- Job: main bar of a hand-set vacuum tool on a robot. It carries two clamps that slide and turn along it.
- Held at one end in a slit sleeve, bored 25 E8 and 39 mm deep to a flat floor, by friction alone.
- Both clamps have 25 E8 bores, 25 mm wide. Measured from the sleeve's mouth, their centres stand anywhere from 16 to 400 mm out.
- Room: 450 mm beyond the sleeve's mouth.
- Load: 100 N down at 400 mm, with at most 2 mm of droop there. Bending at the mouth reaches about 56 N m with the tool's weight and a sideways swing.
- Mass counts, as the robot swings it: 0.7 kg at most.
- Indoors, traces of drawing oil.
- 60 a year.

The clamps must grip anywhere, so the bar has one diameter from end to end. Bright-drawn 25 h9 bar in 6061-T6 fits the E8 bores as it comes, which leaves sawing, facing, chamfering and one tapped hole.

Droop decides the section. Solid bar gives 100 × 400³ / (3 × 69,000 × 19,175) = 1.6 mm. A tube with a 19 mm bore would give 2.4 mm and miss the limit. Stress is low: 56,000 / 1,534 = 37 MPa. Steel would pass on droop but weigh about 1.75 kg, against 0.60 kg here.

The length is 455 mm: 39 mm in the sleeve and 416 mm outside. A clamp centred at 400 mm is then gripped over its full 25 mm, with 2.7 mm to spare before the end's chamfer. The 0.8 mm chamfers lead the bar into sleeve and clamps. The free end has an M10 hole, tapped 22 mm deep.

CAD program (CadQuery, mm):

```python
"""Boom, along Z: its free end lies at z = 0, the sleeve's mouth at z = -416 and the end in the sleeve at z = -455."""

import cadquery as cq
from math import radians, tan

BREAK = 0.3  # lead-in chamfer of small bores
POINT = 118  # drill point angle
M10 = (10, 1.5, 8.5)
BAR_D = 25
BAR_CHAMFER = 0.8
BOOM_L = 455
END_TAP, END_DRILL = 22, 27  # M10 in the bar's end


def point_l(d):
    """Length of a twist drill's point."""
    return d / 2 / tan(radians(POINT / 2))


def tapped(thread, length, depth):
    r, core = thread[0] / 2, thread[2]
    return (
        cq.Workplane("XZ")
        .polyline([(0, 0), (r + BREAK, 0), (r, -BREAK), (r, -length), (core / 2, -length), (core / 2, -depth), (0, -depth - point_l(core))])
        .close()
        .revolve(360, (0, 0), (0, 1))
    )


boom = (
    cq.Workplane("XY")
    .circle(BAR_D / 2)
    .extrude(-BOOM_L)
    .faces("|Z")
    .edges()
    .chamfer(BAR_CHAMFER)
    .cut(tapped(M10, END_TAP, END_DRILL))
)

result = boom
```
